Please design the fixed base of a robot arm's turret. It holds the slewing gear and its motor, and stands on the deck. Heights are from the deck's top face.

The deck is 9 mm thick, with a 116 mm opening and eight 6.6 mm holes on a 134 mm circle, screwed from below. At +36 a gear case flange of 131.8 mm rests on the neck, under a 132 mm slewing bearing; sixteen M5 screws on a 120 mm circle come down through both. The gear's toothed ring, 106 mm in diameter, hangs from that case between +2 and +16, with the 4 mm high heads of sixteen M4 screws below it, on a 96 mm circle.

The motor's stator is 80 x 22 mm, from -33 to -11, and its end shield closes at -36 with four M3 screws on an 88 mm circle. The input bearing is 37 x 7, from -9 to -2, under a 60 mm retainer with three M3 screws on a 52 mm circle. The input shaft's second bearing sits in the end shield, which the stator's bore centres. A rotating 150 mm collar begins at +46.

Slewing torque peaks at 400 N m and overturning moment at 800 N m. Rain falls on the outside. Sixty a year.

Everything here shares one axis, so it is a turned part in 6061. The input bearing's seat, the toothed ring's bore and the gear case's ledge all open upward and can be cut in one chucking, which keeps the gear true. The 80 mm stator bore comes from below. It centres the end shield and with it the shaft's second bearing, so the part is first trued up on the 150 mm outside, turned in the same chucking as the first bearing's seat.

The body is 150 mm across, like the collar, and ends at +45 to leave a 1 mm running gap. Rain can pass that gap and reach the seams at +42 and +36, so the slewing bearing is bedded in flange sealant on the gear case, and the gear case on the ledge. So is the foot on the deck. Below the deck's top face it steps to 115.8 mm, which centres it in the opening, and then to 96 mm round the motor, an 8 mm wall that takes the M3 threads.

Between the deck and the ledge the wall is over 21 mm thick, because it holds two rings of threads: M5 from the ledge and M6 from the foot. They end 8 mm apart in height. At 800 N m the worst M6 screw sees 4 x 800 / (8 x 0.134) = 3.0 kN. The toothed ring's bore is 106.03 mm where it centres the ring, and opens to 106.8 above, so the ring slides in freely.

The part in CadQuery (millimetres):

```python
"""Turret neck. z = 0 is the output face of the slewing bearing, 62 above the deck's top face."""

import cadquery as cq

PLINTH_TOP = 252
PLINTH_PILOT = 116
TURRET_Z = 314
NECK_D = 150
NECK_SEAM = 297
NECK_CIRCLE = 134


class BIG:
    outside = 37
    width = 7
    stator = 80
    motor = 22
    can_circle = 88
    retainer_circle = 52


class G32:
    od = 106
    circle = 96
    count = 16
    screw = 4
    bearing = 20
    length = 40
    spline = 14


class SLEW(G32):  # the turret's: a gear of size 32 under a wider bearing, of 132
    od = 132
    circle = 120
    screw = 5
    thread = 10


CASE_FLANGE = 6
WAVE_Z = 4
GEAR_FIT = 0.03
GEAR_ROOM = 0.8
SINK = {3: 6, 4: 8, 5: 10, 6: 11, 8: 15}
PITCH = {3: 0.5, 4: 0.7, 5: 0.8, 6: 1, 8: 1.25}
LEAD_IN = 0.5
PRESS = 0.02


def holes(d, z0, z1, circle, count, start=0):
    return (
        cq.Workplane("XY", origin=(0, 0, z0))
        .polarArray(circle / 2, start, 360, count)
        .circle(d / 2)
        .extrude(z1 - z0)
    )


def tapped(d, face, way, screwed_in, circle, count, start=0):
    """Blind tapped holes, drilled on past the screw's tip; way is 1 or -1 along the plane's normal."""
    return holes(d, face, face + way * round(screwed_in + 3.2 * PITCH[d] + 0.6), circle, count, start)


def steps(start, rows):
    """Profile points of steps (diameter, z where it ends), from z = start."""
    points = []
    for d, end in rows:
        points += [(d / 2, start), (d / 2, end)]
        start = end
    return points


def rims(*at):
    """Picks the circular edges of the given (diameter, z)."""
    return lambda e: e.geomType() == "CIRCLE" and any(
        abs(e.radius() - d / 2) < 0.01 and abs(e.Center().z - z) < 0.01 for d, z in at
    )


def spline_seat(gear):
    """The underside of the circular spline, the gear's toothed ring."""
    return -gear.bearing - gear.length


def back_of(gear):
    """The floor of the recess behind the gear, in which the input bearing's retainer lies."""
    return spline_seat(gear) - WAVE_Z


def can_end(drive):
    """How far a frameless motor's can reaches behind the gear."""
    return drive.width + 2 + drive.motor + 3


back, foot, seam, ledge = back_of(SLEW), PLINTH_TOP - TURRET_Z, NECK_SEAM - TURRET_Z, -SLEW.bearing - CASE_FLANGE
end = back - can_end(BIG)
outside = [(BIG.stator + 16, back - 15), (PLINTH_PILOT - 0.2, foot), (NECK_D, seam)]
# The steps inside a housing for a gear with a frameless motor, from the back.
stator = (BIG.stator, back - BIG.width - 2)
shoulder = (BIG.outside - 3, back - BIG.width)
bearing = (BIG.outside - PRESS / 2, back)
spline = (G32.od + GEAR_FIT, spline_seat(G32) + G32.spline - 2)  # the circular spline hangs on the gear case, centred by its rim
case = (G32.od + GEAR_ROOM, ledge)
slew = (SLEW.od + 0.1, seam)
bores = [stator, shoulder, bearing, spline, case, slew]

neck = (
    cq.Workplane("XZ")
    .polyline(steps(end, outside) + steps(end, bores)[::-1])
    .close()
    .revolve(360, (0, 0, 0), (0, 1, 0))
)

# Outer edges are broken.
neck = (
    neck.edges()
    .filter(rims(
        (BIG.stator + 16, end), (PLINTH_PILOT - 0.2, back - 15), (NECK_D, foot), (NECK_D, seam),
        slew, case, bearing, shoulder, (shoulder[0], stator[1]), (BIG.stator, end),
    ))
    .chamfer(LEAD_IN)
)
neck = neck.edges().filter(rims(spline)).chamfer(0.4 * (case[0] - spline[0]) / 2)

half_step = 180 / SLEW.count
result = (
    neck
    .cut(holes(SINK[G32.screw], back, back - 1, G32.circle, G32.count, half_step))  # for the heads under the circular spline
    .cut(tapped(SLEW.screw, ledge, -1, SLEW.thread, SLEW.circle, SLEW.count, half_step))
    .cut(tapped(6, foot, 1, 11, NECK_CIRCLE, 8, 22.5))
    # For the bearing retainer and the end shield.
    .cut(holes(3, back, back - BIG.width - 2, BIG.retainer_circle, 3))
    .cut(tapped(3, end, 1, 8, BIG.can_circle, 4, 45))
)
```
